Design the lever that nods an animated dinosaur's head. A motor crank with a 32 mm throw pushes a rod, and the rod rocks this lever 15° each way.

Datum is the nod axis. The lever sits on a round steel hub, 32 mm outside diameter, which belongs to the skull and is reamed after everything on it is fixed. The rod's pin is 120 mm from the axis. The rod ends in a ball joint with a 10 mm bore, 14 mm wide, and a 10 mm spacer goes between ball and lever. An M10 × 35 bolt, put in from the ball's side, is the pin; as at the crank, it gets no nut.

If a visitor pulls on the snout with 750 N, 590 mm ahead of the axis, the rod carries up to 3.8 kN. The crank's key gives way at 1.03 kN only at mid-swing; at the ends of the swing crank and rod lie in line, and the key carries nothing. Allow for thousands of nods a week. Yearly need: 30.

With no nut, the lever itself must hold the pin. After the spacer and the ball, the M10 × 35 bolt has 35 − 10 − 14 = 11 mm left, so I use 12 mm mild steel plate and tap the hole M10 right through.

The plate is laser-cut, which makes a tapered outline as cheap as a plain bar. It runs from a 28 mm radius round the hub to 13 mm round the pin. The hub's hole is 32.3 mm, so the lever slips on and is welded; the reaming afterwards removes the distortion inside the hub.

At the ends of the swing the rod acts 116 mm from the axis and carries 750 × 590 / 116 = 3.8 kN. Just outside the boss the lever is 49 mm wide and sees 3,800 × 92 = 350 N m, or 72 MPa. The ball's centre lies 23 mm from the plate's middle, so the rod also twists the lever with 87 N m. The 12 mm thickness keeps that to roughly 95 MPa of shear at the narrow end; mild steel yields at about 135 MPa in shear.

The pin does not stand this load as drawn. The ball's centre lies 17 mm from the lever's face, so the M10 bolt sees 3,800 × 17 = 65 N m, or about 1,040 MPa, and class 8.8 yields at 640 MPa. Clamping cannot be relied on to relieve it: keeping the spacer's joint shut takes 22 kN, which the ball's 13 mm face would press into the mild steel spacer at about 440 MPa. The lever must therefore get a mild steel boss, 18 mm across and 10 mm high, welded on all round in the spacer's place and then tapped M10 right through with the plate. The same bolt then overhangs only 7 mm and sees 27 N m, or 430 MPa.

The model, in CadQuery:

```python
"""Nod rocker."""

import math
import cadquery as cq

LEVER_T = 12
NOD_HUB = (32, 94)
WELD_PLAY = 0.3
LEVER_END_R = 13
ROD_END = dict(bore=10)

length = 120
boss = NOD_HUB[0] / 2 + LEVER_T
round_hole = NOD_HUB[0] + WELD_PLAY

lean = math.asin((boss - LEVER_END_R) / length)
boss_x, boss_y = boss * math.sin(lean), boss * math.cos(lean)
end_x, end_y = length + LEVER_END_R * math.sin(lean), LEVER_END_R * math.cos(lean)

result = (
    cq.Workplane("XY")
    .moveTo(boss_x, -boss_y)
    .lineTo(end_x, -end_y)
    .threePointArc((length + LEVER_END_R, 0), (end_x, end_y))
    .lineTo(boss_x, boss_y)
    .threePointArc((-boss, 0), (boss_x, -boss_y))
    .close()
    .moveTo(0, 0)
    .circle(round_hole / 2)
    .moveTo(length, 0)
    .circle(ROD_END["bore"] / 2)
    .extrude(LEVER_T)
)
```
